Full-throttle mixture on a small carburetor is trimmed by narrowing a petrol passage. All depths are from a flat outer face, along one axis: an M4 x 0.5 thread to 6.7 mm, a 3.1 mm bore to 13.2 mm, then a 1.8 mm orifice. Petrol enters the bore from the side between 10.9 and 12.5 mm deep and leaves through the orifice. At the normal setting about 0.34 mm² must stay open, and 1¼ turns inward must shut it. An O-ring, 1.5 x 1 mm, centred 9.1 mm deep, must keep petrol in. A coil spring, 5.6 mm outside and 4.4 mm inside, is 6.0 mm long between the outer face and the adjuster's head, and holds the setting. A dealer turns it with a flat screwdriver. 100,000 a year; the petrol may hold 10 % ethanol.

Fine control needs a slender cone. This one loses 0.1 mm of radius per millimetre, and at the normal setting it is 1.675 mm across at the orifice's mouth. The open ring is π/4 x (1.8² − 1.675²) = 0.34 mm². Moving in by 0.625 mm, or 1¼ turns, brings its 1.8 mm diameter to the edge and shuts the passage.

Behind the cone a 3.0 mm land fits the 3.1 mm bore. Its groove is 1.5 mm across and 1.3 mm wide, which squeezes the 1 mm O-ring cord to 0.8 mm. The land stops short of the side inlet, so petrol is not blocked.

The M4 thread engages for about 5 mm. The 6.5 mm head holds the spring and has a 1 mm slot.

Brass C360 resists the fuel and turns cleanly, so cone, land and thread are cut on one axis from bar. The slot is milled.

The part in OpenSCAD (millimetres):

```openscad
/*
Mixture screw; z = 0 is under the head, 6 mm outside the body's flat face at the normal setting, and the tip points to -z.

The y values count outward from a plane 16.2 mm deep in the body: depth from the flat face = BACK_Y - y.
*/

$fn = 96;

M4_FINE = [4, 0.5];
BACK_Y = 16.2;
ORIFICE = 1.8;
ORIFICE_Y = 3;
ADJUST_SPRING_L = 6;
ADJUST_HEAD_D = 6.5;
ADJUST_HEAD_H = 2.5;
ADJUST_SLOT = 1;
HEAD_FILLET = 0.2;
HEAD_Y = BACK_Y + ADJUST_SPRING_L;
MIXTURE_BORE = 3.1;
MIXTURE_TAPER = 0.1;
MIXTURE_TURNS = 1.25;  // off its seat, for about 12 parts of air to one of petrol at full throttle
MIXTURE_OPEN = MIXTURE_TURNS * M4_FINE[1];
O_RING_Y = 7.1;
O_RING_BORE = 1.5;
O_RING_GROOVE = 1.3;

LAND_R = MIXTURE_BORE / 2 - 0.05;
GROOVE_ENDS = [O_RING_Y + O_RING_GROOVE / 2, O_RING_Y - O_RING_GROOVE / 2];
MIXTURE_SHANK = [
    for (p = [
        [2, HEAD_Y],
        [2, 11.1],
        [LAND_R, 10.6],
        [LAND_R, GROOVE_ENDS[0]],
        for (y = GROOVE_ENDS) [O_RING_BORE / 2, y],
        [LAND_R, GROOVE_ENDS[1]],
        [LAND_R, 5.8],
        [1.1, 5.4],
        for (k = [1.2, -1.2]) [ORIFICE / 2 + MIXTURE_TAPER * k, ORIFICE_Y + MIXTURE_OPEN + k]
    ]) [p[0], p[1] - HEAD_Y]
];

module screw(shank) {
    rotate_extrude()
        polygon([
            [0, ADJUST_HEAD_H],
            for (i = [0 : 12])
                let (a = 90 - i * 7.5)
                [ADJUST_HEAD_D / 2 - HEAD_FILLET + HEAD_FILLET * cos(a),
                 ADJUST_HEAD_H - HEAD_FILLET + HEAD_FILLET * sin(a)],
            [ADJUST_HEAD_D / 2, 0],
            each shank,
            [0, shank[len(shank) - 1][1]]
        ]);
}

module slot() {
    translate([0, 0, ADJUST_HEAD_H])
        cube([ADJUST_HEAD_D + 1, ADJUST_SLOT, 2.4], center = true);
}

difference() {
    screw(MIXTURE_SHANK);
    slot();
}
```
